The belly of a hand-launched drone is a foam moulding, held to the frame by five M3 screws from below. Foam creeps under a screw head, so something must stand between them at each screw.

- Datum: the foam's inner face, which lies against the flat end of a frame boss 7.6 mm across. The boss holds a threaded insert 4 mm long.
- The foam is 5 mm thick there, with a 6.8 mm hole. Below it is a round pocket 13 mm across.
- Screw: M3 x 12 with a button head 5.7 mm across, tightened to about 300 N.
- A snagged landing pulls each fixing with about 20 N (1.6 kg at 6 g over five screws). The foam bears 0.3 MPa.
- The screw is removed for service; the part stays in the belly, glued to the foam.
- Wet grass and light rain.
- 4,000 a year.

The clamp force must bypass the foam. The shank is therefore 5 mm long, as thick as the foam, and its end bears on the frame's boss. At 6.5 mm outside and 3.4 mm inside it has 24 mm² of section, so 300 N gives 12.5 MPa, low for glass-filled nylon.

The flange spreads the landing pull. At 12 mm across it fits the 13 mm pocket and covers 77 mm² of foam round the hole: 20 / 77 = 0.26 MPa. It is 1.5 mm thick. Flange and shank take up 6.5 mm of the 12 mm screw, and the remaining 5.5 mm passes right through the insert.

Four thousand a year justify a small injection mould. The shank has 0.6° of draft and the gate is at the flange's rim, away from both the shank and the screw's seat.

The model, in build123d:

```python
"""Screw bush. z = 0 is the flange's underside, where the screw's head bears; the foam's inner face is at z = 6.5."""

import math
from build123d import *

BUSH_D = 6.6
BUSH_LENGTH = 5
BUSH_FLANGE_D = 12
BUSH_FLANGE = 1.5
DRAFT = 0.6
CLEAR = {2: 2.3, 2.2: 2.4, 2.5: 2.8, 3: 3.4}


def tan(degrees):
    return math.tan(math.radians(degrees))


def post(x, aft, start, end, d, draft=0):
    """An upright cylinder or cone from height start to end, d across at end, and wider toward start by its draft."""
    way, length = math.copysign(1, end - start), abs(end - start)
    plane = Plane((x, -aft, start), z_dir=(0, 0, way))
    return Solid.make_cone(d / 2 + length * tan(draft), d / 2, length, plane) if draft else Solid.make_cylinder(d / 2, length, plane)


with BuildPart() as bush:
    Cylinder(BUSH_FLANGE_D / 2, BUSH_FLANGE, align=(Align.CENTER, Align.CENTER, Align.MIN))
    add(post(0, 0, BUSH_FLANGE, BUSH_FLANGE + BUSH_LENGTH, BUSH_D - 0.1, DRAFT))
    Cylinder(CLEAR[3] / 2, 20, mode=Mode.SUBTRACT)

result = bush.part
```
